Most of the electronics of a small self-driving truck sit on one plate that must lift off whole. Datum: centreline and front axle; x left, y back.

Underneath are four nylon posts with 2.9 mm screws at (±56, 24) and (±56, 359). On top, a circuit board 178 × 317 mm, from y 35 to 352, stands on M3 standoffs at (±84, 40), (±84, 140), (±84, 347) and (0, 268). An antenna of 34 × 38 mm is taped on at (−20, 405). Three lamps are glued beneath the front edge at x 0 and ±78, and must shine out ahead at y −20.

At full bump the rear tyres rise to the plate's height from x ±102 outward. The rear bumper, below the plate, reaches back to y 449. The equipment weighs 0.8 kg; allow 3 g in a landing. The plate must not conduct, as loose leads lie on it. We build one a year.

The plate is 200 mm wide, because the rear tyres come up beside it at x ±102. It runs from y −20, where the lamps shine out, to y 435, behind the antenna.

Acrylic insulates, and a laser cuts it cleanly in one pass, holes included. Polycarbonate is tougher but chars under the laser, and aluminium would short a loose lead. The price is brittleness: an edge that hits a wall can crack. So the rear edge stops at y 435, which is 14 mm inside the bumper and still 11 mm behind the antenna. At y 460 it would stand out 11 mm behind the bumper and strike first when the truck backs into a wall.

Thickness is 3 mm. With its own 0.32 kg the plate carries 33 N at 3 g over the 335 mm between posts: 33 × 335 / 8 / 300 mm³ is about 5 MPa, far below what acrylic stands.

All eleven holes are 3.4 mm, which gives both screw sizes play to line up with sintered posts. The four post screws lie outside the circuit board, so the loaded plate comes off without stripping it.

CAD program (build123d, mm):

```python
"""Deck."""

from build123d import *

DECK_HALF = 100
DECK_Y = (-20, 435)  # the rear bumper reaches back to 449 and meets a wall first
DECK_T = 3
POST_X, POSTS_Y = 56, (24, 359)  # all four deck screws lie clear of the carrier board
MAST_AT = (-84, 40)
CARRIER_FEET = [MAST_AT, (84, 40), (-84, 140), (84, 140), (-84, 347), (84, 347), (0, 268)]
ADD, CUT = Mode.ADD, Mode.SUBTRACT
X, Y, Z = Vector(1, 0, 0), Vector(0, 1, 0), Vector(0, 0, 1)
DECK_SCREWS = [(x, y) for y in POSTS_Y for x in (-POST_X, POST_X)]


def section(axis, at):
    """The sketch plane across an axis: (y, z) on x, (x, z) on y, (x, y) on z."""
    return {"x": Plane.YZ.offset(at), "y": Plane.XZ.offset(-at), "z": Plane.XY.offset(at)}[axis]


def pull(sketch, axis, span, mode):
    extrude(sketch, span[1] - span[0], dir={"x": X, "y": Y, "z": Z}[axis], mode=mode)


def discs(axis, points, d, span, mode=ADD):
    """Round bosses or holes along an axis."""
    with BuildSketch(section(axis, span[0])) as outline:
        with Locations(*points):
            Circle(d / 2)
    pull(outline.sketch, axis, span, mode)


def block(xs, ys, zs, r=0, mode=ADD, on=Plane.XY):
    with BuildSketch(on.offset(zs[0])) as outline:
        with Locations((sum(xs) / 2, sum(ys) / 2)):
            Rectangle(abs(xs[1] - xs[0]), abs(ys[1] - ys[0]))
        if r:
            fillet(outline.vertices(), r)
    extrude(outline.sketch, zs[1] - zs[0], mode=mode)


with BuildPart() as deck:
    block((-DECK_HALF, DECK_HALF), DECK_Y, (0, DECK_T), 1)
    discs("z", DECK_SCREWS + CARRIER_FEET, 3.4, (0, DECK_T), CUT)

result = deck.part
```
